A servo motor's rotor has ferrite magnets bonded round a steel core and bound with glass tape. One ring at each end of the magnets closes the row and carries the tape's edge; 6,000 rings a year. Measure z from the magnets' end face, outward.

- The core's neck is 70.1 mm in diameter and 8 mm long. The ring is pressed on it and must stay without a key.
- The magnets are 102.6 mm outside, with poles of alternating sign. The ring must not short their field.
- The tape, 0.4 mm thick, runs from the magnets onto the ring and must not slide off endwise.
- A separate clamping ring, bore 99.74 mm, is shrunk over the tape from z = 3 to 8 with 0.06 mm of interference.
- The finished rotor passes through a 105 mm bore and turns at 2,000 rpm.

A steel ring would bridge neighbouring poles, so this one is brass, turned from C360 tube.

The bore is 70 mm, which gives 0.1 mm of interference on the neck, and the ring fills the neck's 8 mm. A 0.6 mm chamfer leads it on.

Outside, it starts flush with the magnets at 102.6 mm, so the tape leaves them without a step. Between z = 0.5 and 2.5 it falls in a cone to 99 mm and then runs straight. The tape follows the cone down, and once cured it can't slide off toward either end.

The 99 mm seat comes from the clamping ring: 99.74 less two tape thicknesses, plus the 0.06 mm of interference. It also lets that ring sit no higher than the magnets.

The part in CadQuery (millimetres):

```python
"""End ring."""

import cadquery as cq

CORE_D = 82.5
CORE_NECK = 70
MAGNET_T = 10
BOND = 0.05
MAGNETS_D = CORE_D + 2 * (BOND + MAGNET_T)
END_RING_W = 8
END_RING_STEP = 5.5
BAND_SEAT_D = 99

END_RING_OUTSIDE = [(MAGNETS_D / 2, 0), (MAGNETS_D / 2, 0.5), (BAND_SEAT_D / 2, END_RING_W - END_RING_STEP), (BAND_SEAT_D / 2, END_RING_W - 0.3),
    (BAND_SEAT_D / 2 - 0.3, END_RING_W)]
END_RING_INSIDE = [(CORE_NECK / 2 + 0.3, END_RING_W), (CORE_NECK / 2, END_RING_W - 0.3), (CORE_NECK / 2, 0.6), (CORE_NECK / 2 + 0.6, 0)]

result = (
    cq.Workplane("XZ")
    .polyline(END_RING_OUTSIDE + END_RING_INSIDE)
    .close()
    .revolve(360, (0, 0, 0), (0, 1, 0))
)
```
